The speed of a shaker's motor is read by an optical fork, and the motor runs warm at low speed. One part on the shaft must serve the sensor and stir the air round the motor.

Positions are from the shaft axis, and heights from the underside of the balance weights, against which the part is clamped.

- Fixing: two M3 screws from below at (±10, 1.5); the shaft is 8 mm.
- Sensor: its slot runs from 1.9 mm above to 3.1 mm below the datum, open toward the shaft. The fork's tips are at radius 40, the slot's floor at 48.
- Motor: a boss of radius 15 ends 5 mm below the datum; the shell, radius 42, ends 11 mm below.
- At least 20 pulses a turn, for control down to 100 rpm.
- Top speed 1,200 rpm.
- 2,000 a year.

Sensor and fan want the same thing, a thin disc on the shaft, so one laser-cut blank of 1.2 mm steel DC01 does both.

The radius is 46 mm, 2 mm short of the slot's floor. At 1.2 mm thick the disc runs with 1.9 mm of air on each side in the fork. Twenty-four slots, 5 mm wide, are cut in from the rim to radius 40, as deep as the disc reaches into the fork, so the beam's exact radius does not matter as long as it lies between 40 and 46 mm. They give 40 pulses a second at 100 rpm.

For air, six vanes are folded down out of the disc between radius 21 and 33. That is outside the motor's boss and inside the fork. Each is 12 mm long and its tip stays 3.5 mm above the motor shell. A separate fan would need its own fixing and height. The blank's windows leave a 2.5 mm gap at each end of a vane, so the bend runs out freely.

CAD program (CadQuery, mm):

```python
"""Speed disc. Its underside is z = 0; the brief's datum, the underside of the weights, is its upper face, z = 1.2."""

import cadquery as cq

CLEAR = {3: 3.4, 4: 4.5}  # screw holes
SHEET = 1.2
SHAFT_D = 8
THROW = 1.5
HUB_SCREWS = [(-10, THROW), (10, THROW)]
DISC_R = 46
DISC_SLOTS = 24
VANES, VANE_R, VANE_L, VANE_H, VANE_GAP = 6, 27, 12, 7.5, 2.5  # folded down from the disc, they fan the motor

t = SHEET

slots = (
    cq.Workplane("XY")
    .polarArray(DISC_R, 0, 360, DISC_SLOTS)
    .rect(12, 5)
    .extrude(t, combine=False)
)

window = (
    cq.Workplane("XY")
    .box(VANE_L + 2 * VANE_GAP, VANE_H + VANE_GAP + SHEET, t, centered=(True, False, False))
    .translate((0, -SHEET, 0))
)

# bent at an inside radius of one thickness
vane = (
    cq.Workplane("YZ")
    .moveTo(-VANE_GAP, 0)
    .lineTo(0, 0)
    .tangentArcPoint((t, -t), relative=False)
    .lineTo(t, t - VANE_H)
    .lineTo(2 * t, t - VANE_H)
    .lineTo(2 * t, -t)
    .tangentArcPoint((0, t), relative=False)
    .lineTo(-VANE_GAP, t)
    .close()
    .extrude(VANE_L / 2, both=True)
)

places = cq.Workplane("XY").polarArray(VANE_R, 0, 360, VANES)
windows = places.eachpoint(lambda loc: window.val().moved(loc))
vanes = places.eachpoint(lambda loc: vane.val().moved(loc))

disc = (
    cq.Workplane("XY")
    .circle(DISC_R)
    .circle(SHAFT_D / 2 + 0.1)
    .pushPoints(HUB_SCREWS)
    .circle(CLEAR[3] / 2)
    .extrude(t)
    .cut(slots)
    .cut(windows)
    .union(vanes)
)

result = disc
```
